Please design the left front arm of a folding toy quadcopter, 200,000 a year, dry use. Datum: hinge axis; x outward, z up.

- Hinge: 5.2 mm post up to z 4.2, between 10.8 mm rings at z 0.95 and 8.05. The arm folds 117° toward +y; body walls stop it 5.25 mm either side of its centreline.
- Detent disc on the post, z 4.2 to 7.9: two sprung noses, radius 0.8, reach radius 4.4. Arm open, they point to 168.5° and −51.5°. They must hold both ends.
- Inboard of a line from (10.9, −5.25) to (19, 5.25), the body leaves z 0.7 to 8.3.
- Motor 8 × 16 mm along x at z 5.1, front face x 61.4; pinion radius 1.74.
- Rotor axis x 70: 13.6 mm gear; bush 4 × 2 mm, underside z 9.1.
- A separate cover closes the underside at z 1.
- Two 0.6 mm leads, plugs fitted, enter the body behind the hinge.

Rotor lift: 0.4 N.

The arm is a channel open below, so motor, gear and leads all go in from one side and the mould needs no slides. ABS takes knocks, and injection moulding forms the seats directly.

The beam is 10.5 mm wide with 1 mm walls. Along the slanted line it steps down to z 8 to enter the body, and there the side walls grow to 2 mm. A 17 mm pod houses the gear. Two ribs, bored 0.08 mm under the can's size, grip the motor; a wall in front and a rib behind locate it lengthwise. Twelve 1.3 mm holes above and just behind it let air in.

The root is 11 mm across. Its upper cup has four notches, set 2.5 or 3.5° past the stops, so the noses still push the arm against its stop. Below, an open groove takes the leads round the post, and two nibs keep them in. Three screw bosses hold the cover: one in the beam and two in lugs beside the pod.

The model, in CadQuery:

```python
"""Front left arm."""

import math
import cadquery as cq

THIN = 1.0  # walls and ribs
DRAFT = 1.0
LEAN = math.tan(math.radians(DRAFT))
PILOT_D = 1.1
BOSS_D = 3.2
SCREW_L = 5
FRONT_L = 70
FRONT_FOLD = 117
ARM_W, ARM_H, NECK_H, NECK_WALL, STEP = 10.5, 10.2, 8, 2, (10.9, 19)  # the step to the neck runs aslant between these
ROOT_D = 11
ROOT_BORE = 8
WEB_Z = 4
POST_D = 5.2
POST_PLAY = 0.2
WAY_R, WAY_W, WAY_TOP, WAY_IN, WAY_OUT, WAY_NIBS, NIB_H = 3.6, 0.95, 3, -45, -115, (-60, -100), 0.37  # the leads' groove under the root
BUMP_ANGLE = 110
NOTCH_FLOOR, NOTCH_HALF, NOTCH_FLANKS, NOTCH_LEADS = 4.42, 4, (26, 15), (3.5, 2.5)  # radius, then degrees; a notch lies past the arm's stop by its lead
POD_D = 17
POD_H = 12
POD_R = 1.6
LUG_AT = 9.3
LUG_D = 3.3
LUG_H = 9.6
ARM_SCREW_R = 37.5
ARM_WELL_Z = 1.4
ARM_JOINT_Z = 2.6
COOLING_R, COOLING_PITCH, COOLING_N, COOLING_Y, COOLING_D = 12.5, 3.3, 6, 1.8, 1.3
MOTOR_D = 8
MOTOR_L = 16
MOTOR_R = 8.6
MOTOR_Z = 5.1
CRUSH = 0.08
SHAFT_D = 1.5
BUSH_D = 4
BUSH_L = 2
BUSH_Z = (1.2, 9.1)


def box(x0, x1, y0, y1):
    return [(x0, y0), (x1, y0), (x1, y1), (x0, y1)]


def polar(radius, angle):
    return radius * math.cos(math.radians(angle)), radius * math.sin(math.radians(angle))


def turned(points, angle):
    c, s = polar(1, angle)
    return [(x * c - y * s, x * s + y * c) for x, y in points]


def inset(points, by):
    """An outline with its sides moved inward."""
    corners = [cq.Vector(x, y, 0) for x, y in points]
    hand = math.copysign(1, sum(a.cross(b).z for a, b in zip(corners, corners[1:] + corners[:1])))
    moved = []
    for before, here, after in zip(corners[-1:] + corners[:-1], corners, corners[1:] + corners[:1]):
        a, b = (cq.Vector(-way.y, way.x, 0).normalized() for way in (here - before, after - here))
        moved.append((here + (a + b) * (hand * by / (1 + a.dot(b)))).toTuple()[:2])
    return moved


def block(points, z0, z1, tip=False):
    """A drafted prism that narrows from z0 to z1. points: its outline at z0, or with tip at z1."""
    taper = abs(z1 - z0) * LEAN
    start, end = (inset(points, -taper), points) if tip else (points, inset(points, taper))
    return (
        cq.Workplane("XY", origin=(0, 0, z0))
        .polyline(start).close()
        .workplane(offset=z1 - z0)
        .polyline(end).close()
        .loft(ruled=True)
    )


def rod(x, y, z0, z1, d, d1=None):
    """A cylinder from z0 to z1, or a cone that ends at diameter d1."""
    height = abs(z1 - z0)
    start, way = cq.Vector(x, y, z0), cq.Vector(0, 0, math.copysign(1, z1 - z0))
    if d1:
        return cq.Workplane(obj=cq.Solid.makeCone(d / 2, d1 / 2, height, start, way))
    return cq.Workplane(obj=cq.Solid.makeCylinder(d / 2, height, start, way))


def peg(x, y, z0, z1, d, tip=False):
    """A drafted round post or core pin that narrows from z0 to z1. d: at z0, or with tip at z1."""
    taper = 2 * abs(z1 - z0) * LEAN
    return rod(x, y, z0, z1, d + taper * tip, d + taper * (tip - 1))


def step_at(y):
    """Where the step to the neck crosses an arm that folds toward +y."""
    return STEP[0] + (STEP[1] - STEP[0]) * (y / ARM_W + 0.5)


def arm_plan(length, by, z, start=0.0):
    """The beam and the round pod, drawn in by so much, at height z."""
    half, pod_r, blend = ARM_W / 2 - by, POD_D / 2 - by, 3 + by
    blend_x = length - math.sqrt((pod_r + blend) ** 2 - (half + blend) ** 2)
    share = pod_r / (pod_r + blend)
    x, y = length + (blend_x - length) * share, (half + blend) * share
    return (
        cq.Workplane("XY", origin=(0, 0, z))
        .moveTo(start, -half)
        .lineTo(blend_x, -half)
        .tangentArcPoint((x, -y), relative=False)
        .threePointArc((length + pod_r, 0), (x, y))
        .tangentArcPoint((blend_x, half), relative=False)
        .lineTo(start, half)
        .close()
    )


def arm_channel(length):
    """The room in an arm, open below: the neck, the beam and the pod."""
    half, neck = ARM_W / 2 - THIN, ARM_W / 2 - NECK_WALL
    end = length - MOTOR_R + 0.15
    beam = [(step_at(-half) + 1.4 * THIN, -half), (end, -half), (end, half), (step_at(half) + 1.4 * THIN, half)]
    return [
        block(box(ROOT_D / 2, STEP[1] + 3, -neck, neck), THIN, NECK_H - THIN),
        block(beam, THIN, ARM_H - THIN),
        peg(length, 0, THIN, POD_H - THIN, POD_D - 2 * THIN),
    ]


def root_cup(fold):
    """The hollow for the hinge disc, with a notch for each finger at each end of the fold. At a stop the fingers still ride their flanks and press the arm against it.
    The notch that a finger leaves tip first has the gentler flank, so that it can't lock.."""
    rim = ROOT_BORE / 2 - 0.15
    shapes = [peg(0, 0, NECK_H + 1, WEB_Z, ROOT_BORE, tip=True)]
    for end, flank, lead in zip((-1, 1), NOTCH_FLANKS, NOTCH_LEADS):
        outline = [polar(rim, -NOTCH_HALF - flank), polar(NOTCH_FLOOR, -NOTCH_HALF), polar(NOTCH_FLOOR, NOTCH_HALF), polar(rim, NOTCH_HALF + flank)]
        notch = block(turned(outline, BUMP_ANGLE + end * (abs(fold) / 2 + lead)), NECK_H + 1, WEB_Z, tip=True)
        shapes += [notch, notch.mirror("XZ")]
    return shapes


def lead_way():
    """The leads' groove: from the neck's channel round the post to the root's heel, inside the body. It is open to the parting face, so the leads are laid in
    with their plug on, and two nibs keep them there.."""
    outer, far = WAY_R + WAY_W, ROOT_D / 2 + 0.5
    inlet = turned([(WAY_R, 0), (outer, 0), (outer, 2), (outer + 1.2, 3.2), (WAY_R, 5)], WAY_IN)
    outlet = turned([(WAY_R, 0), (outer, 0), (outer, -1.3), (far, -2.8), (WAY_R, -5)], WAY_OUT)
    middle = (WAY_IN + WAY_OUT) / 2
    way = (
        cq.Workplane("XY")
        .moveTo(*polar(WAY_R, WAY_OUT))
        .lineTo(*polar(outer, WAY_OUT))
        .threePointArc(polar(outer, middle), polar(outer, WAY_IN))
        .lineTo(*polar(WAY_R, WAY_IN))
        .threePointArc(polar(WAY_R, middle), polar(WAY_R, WAY_OUT))
        .close()
        .extrude(WAY_TOP)
    )
    for mouth in (inlet, outlet):
        way = way.union(cq.Workplane("XY").polyline(mouth).close().extrude(WAY_TOP))
    nibs = (
        cq.Workplane("XY")
        .pushPoints([polar(outer + 0.6 - NIB_H, angle) for angle in WAY_NIBS])
        .circle(0.6)
        .extrude(WAY_TOP)
    )
    return way.cut(nibs)


length = FRONT_L
fold = FRONT_FOLD

motor_front = length - MOTOR_R
part = (
    cq.Workplane("XY", origin=(length / 2, 0, THIN))
    .rect(length, ARM_W)
    .extrude(ARM_H - THIN, taper=DRAFT)
)
step = (
    cq.Workplane("XY", origin=(0, 0, NECK_H))
    .polyline([(-5, -12), (step_at(-12), -12), (step_at(12), 12), (-5, 12)])
    .close()
    .extrude(ARM_H)
)
part = part.cut(step).edges("|X and >Z").fillet(0.5)
pod = peg(length, 0, THIN, POD_H, POD_D).edges(">Z").fillet(POD_R)
part = (
    part.union(pod)
    .union(arm_plan(length, 0.02, THIN, length - 14).extrude(ARM_H - THIN - 0.7, taper=DRAFT))
    .union(peg(0, 0, THIN, NECK_H, ROOT_D))
)
for y in (LUG_AT, -LUG_AT):
    part = part.union(peg(length, y, THIN, LUG_H, LUG_D))
for room in arm_channel(length):
    part = part.cut(room)

# inside: the motor's saddles and end stop, the bush's boss, the cover's boss
for r in (COOLING_R - COOLING_PITCH / 2, COOLING_R + 2.5 * COOLING_PITCH):
    part = part.union(block(box(length - r - THIN / 2, length - r + THIN / 2, -4.5, 4.5), ARM_H - 0.5, MOTOR_Z - 1.5, tip=True))
motor_r = (MOTOR_D - CRUSH) / 2
mouth = motor_r + (MOTOR_Z - THIN) * LEAN
motor = (
    cq.Workplane("YZ", origin=(motor_front - MOTOR_L, 0, 0))
    .moveTo(-mouth, THIN)
    .lineTo(mouth, THIN)
    .lineTo(motor_r, MOTOR_Z)
    .threePointArc((0, MOTOR_Z + motor_r), (-motor_r, MOTOR_Z))
    .close()
    .extrude(MOTOR_L - 1)
)
part = (
    part.cut(motor)
    .union(block(box(motor_front - MOTOR_L - 2.6, motor_front - MOTOR_L - 0.15, -THIN / 2, THIN / 2), ARM_H - 0.5, MOTOR_Z + 1.8, tip=True))
    .union(peg(length, 0, POD_H - 0.5, BUSH_Z[1], BUSH_D + 2.2, tip=True))
    .union(peg(length - ARM_SCREW_R, 0, ARM_H - 0.5, ARM_JOINT_Z, BOSS_D, tip=True))
)
part = part.cut(block(box(motor_front - 0.5, motor_front + 3.5, -2.3, 2.3), 0, MOTOR_Z + 2.1))  # the pinion's gate

# Eight flats grip a round part of that diameter, and what they give goes into the corners.
press_seat = (
    cq.Workplane("XY")
    .polygon(8, (BUSH_D - CRUSH) / math.cos(math.pi / 8))
    .extrude(BUSH_L)
    .rotate((0, 0, 0), (0, 0, 1), 22.5)
    .translate((length, 0, BUSH_Z[1]))
)
part = (
    part.cut(press_seat)
    .cut(rod(length, 0, BUSH_Z[1], BUSH_Z[1] + 0.2, BUSH_D + 0.4, BUSH_D - 0.2))
    .cut(rod(length, 0, BUSH_Z[1], POD_H, SHAFT_D + 0.6))
)

# the holes for thread-forming screws, with their lead-ins
for x, y, z0, z1 in (
    (length - ARM_SCREW_R, 0, ARM_JOINT_Z, ARM_WELL_Z + SCREW_L + 1),
    (length, LUG_AT, THIN, SCREW_L + 1),
    (length, -LUG_AT, THIN, SCREW_L + 1),
):
    part = part.cut(rod(x, y, z0, z1, PILOT_D)).cut(rod(x, y, z0, z0 + 0.3, PILOT_D + 0.4, PILOT_D))

for hollow in root_cup(fold):
    part = part.cut(hollow)
part = (
    part.cut(lead_way())
    .cut(rod(0, 0, 0, WEB_Z, POST_D + POST_PLAY))
    .cut(rod(0, 0, THIN, THIN + 0.3, POST_D + POST_PLAY + 0.5, POST_D + POST_PLAY))
)
cooling = (
    cq.Workplane("XY", origin=(length - COOLING_R - COOLING_PITCH * (COOLING_N - 1) / 2, 0, ARM_H))
    .rarray(COOLING_PITCH, 2 * COOLING_Y, COOLING_N, 2)
    .circle(COOLING_D / 2)
    .extrude(-(THIN + 0.05))
)
part = part.cut(cooling)

result = part
```
